- Close the top of a disinfection robot around its air outlet and four mist nozzles.
- Datum: robot axis and the top of the frame's head plate, z = 0.
- Body cover around it: inner rim radius 196 mm at z = 16. A sponge ring lies under this rim, from 191.5 to 198.5 mm radius, with its top at z = 16; it should be pressed by about 1 mm.
- Air outlet tube on the axis: 200 mm bore, 206 mm outside, ending at z = 42.
- Nozzle blocks at 0°, 90°, 180° and 270°: 55 mm wide at the foot, from 163 mm radius (at the top) to 194 mm (at the foot), rising to z = 66. Their sides and backs have 1° of draft.
- The head plate can take fixings on the diagonals.
- Mist settles here and must run outward. No load beyond wiping.
- Quantity: 200 a year.

The crown is a shallow round lid almost 400 mm across, so I vacuum form it from 3 mm ABS and rout the openings.

Its foot has a radius of 195.5 mm, half a millimetre inside the cover's rim, and stands at z = 15, where it presses the sponge ring by 1 mm. The flank leans 21° and meets the top in an 8 mm radius, so what reaches the flank runs outward over the seal.

The top itself falls 2° outward, from the hole to 179 mm radius. On a flat top settled mist would stand, or run into the air outlet and down the gaps round the nozzles. A bead of neutral-cure silicone, laid once the crown is screwed down, closes those gaps from the top down to the sponge ring; it must be cut if the crown is to come off. What meets the back of a nozzle gathers along the bead and runs off round the corners, and the last film there is left to wiping.

The lid is 30 mm high at its screws and, with the fall, 32 mm at the hole. That puts the inside of its top at z = 42 over the screws' spacers, but at z = 44 over the outlet tube. I therefore ask the tube's designer to let it end at z = 44 instead of 42, as a gap of 2 mm would blow air in under the lid. The centre hole is 200 mm across, equal to the tube's bore, so the tube's wall is covered and the air meets no step.

Notches for the nozzles are 55.4 mm wide and start at 161.8 mm radius, leaving even gaps of 0.8 to 1 mm in the top, as the blocks are drafted. Four countersunk M4 screws at 162 mm radius hold the crown on the diagonals, each through a 42 mm spacer that stands on the head plate and backs the top. The spacers' flat ends are up to 0.2 mm off the slope of the top, which the sheet takes up. The countersinks are 2.2 mm deep, which still leaves 0.7 mm of wall on the side towards the hole.

CAD program (FreeCAD, mm):

```python
"""Crown. Its rim lies on z = 0, which is 15 mm above the head plate; CROWN_Z and CROWN_TOP are heights above the floor."""

import math
import FreeCAD as App
import Part
from FreeCAD import Vector

DIAGONALS = (45, 135, 225, 315)


def polar(r, angles):
    return [(r * math.cos(math.radians(a)), r * math.sin(math.radians(a))) for a in angles]


CLEAR = {2.9: 3.2, 3: 3.4, 4: 4.5, 4.2: 4.5, 5: 5.5, 6: 6.6, 10: 10.5}
SINK = {3: 6.72, 4: 8.96, 6: 13.44}  # ISO 10642 heads
WALL = 3  # formed ABS covers
CROWN_R, CROWN_Z, CROWN_TOP, CROWN_SLOPE, CROWN_EDGE = 195.5, 1145, 1175, 21, 8
CROWN_FALL = 2  # degrees, outward; the top passes CROWN_TOP at the screws
NOZZLE_W = 55
NOZZLE_IN = 163
CROWN_SCREW_R = 162
CROWN_SCREWS = polar(CROWN_SCREW_R, DIAGONALS)
OUTLET_R = 100


def on(z, points):
    return [Vector(x, y, z) for x, y in points]


def revolved(edges):
    return Part.Face(Part.Wire(edges)).revolve(Vector(0, 0, 0), Vector(0, 0, 1), 360)


def countersink(shape, places, size, depth):
    hole, head = CLEAR[size] / 2, SINK[size] / 2
    section = Part.makePolygon([
        Vector(0, 0, -depth),
        Vector(hole, 0, -depth),
        Vector(hole, 0, hole - head),
        Vector(head, 0, 0),
        Vector(head, 0, depth),
        Vector(0, 0, depth),
        Vector(0, 0, -depth),
    ])
    tool = revolved(section.Edges)
    for place in places:
        shape = shape.cut(tool.translated(place))
    return shape


def cup(r, height, edge, wall, past, slope, fall):
    """A drafted round body from its rim at z = 0 to its closed end, at height on the axis and falling outward; with wall, the room inside it."""
    lean, drop = math.tan(math.radians(slope)), math.tan(math.radians(fall))
    r, top = r - wall * math.hypot(1, lean), height - wall * math.hypot(1, drop)
    deep = (top - r * drop) / (1 - lean * drop)  # where the end meets the flank

    base = Vector(0, 0, -past)
    rim = Vector(r + past * lean, 0, -past)
    corner = Vector(r - deep * lean, 0, deep)
    peak = Vector(0, 0, top)

    # round the corner between flank and end
    radius = edge - wall
    down = (rim - corner).normalize()
    inward = (peak - corner).normalize()
    half = down.getAngle(inward) / 2
    middle = (down + inward).normalize()
    start = corner + down * (radius / math.tan(half))
    end = corner + inward * (radius / math.tan(half))
    through = corner + middle * (radius / math.sin(half) - radius)

    return revolved([
        Part.LineSegment(base, rim).toShape(),
        Part.LineSegment(rim, start).toShape(),
        Part.Arc(start, through, end).toShape(),
        Part.LineSegment(end, peak).toShape(),
        Part.LineSegment(peak, base).toShape(),
    ])


def crown_body(wall=0, past=0):
    peak = CROWN_TOP - CROWN_Z + CROWN_SCREW_R * math.tan(math.radians(CROWN_FALL))  # where the top's slope would meet the axis
    return cup(CROWN_R, peak, CROWN_EDGE, wall, past, CROWN_SLOPE, CROWN_FALL)


NOTCH = (NOZZLE_IN - 1.2, NOZZLE_W + 0.4, 3.2)  # from the middle, width, corner; silicone fills the gaps

crown = crown_body().cut(crown_body(WALL, 1))
crown = crown.cut(Part.makeCylinder(OUTLET_R, CROWN_R))

notch = Part.makeBox(CROWN_R, NOTCH[1], CROWN_R, Vector(NOTCH[0], -NOTCH[1] / 2, 0))
corners = [e for e in notch.Edges if e.BoundBox.ZLength > CROWN_R / 2 and abs(e.CenterOfMass.x - NOTCH[0]) < 0.01]
notch = notch.makeFillet(NOTCH[2], corners)
for angle in (0, 90, 180, 270):
    crown = crown.cut(notch.rotated(Vector(0, 0, 0), Vector(0, 0, 1), angle))

crown = countersink(crown, on(CROWN_TOP - CROWN_Z, CROWN_SCREWS), 4, CROWN_TOP - CROWN_Z)

result = crown.removeSplitter()
Part.show(result)
```
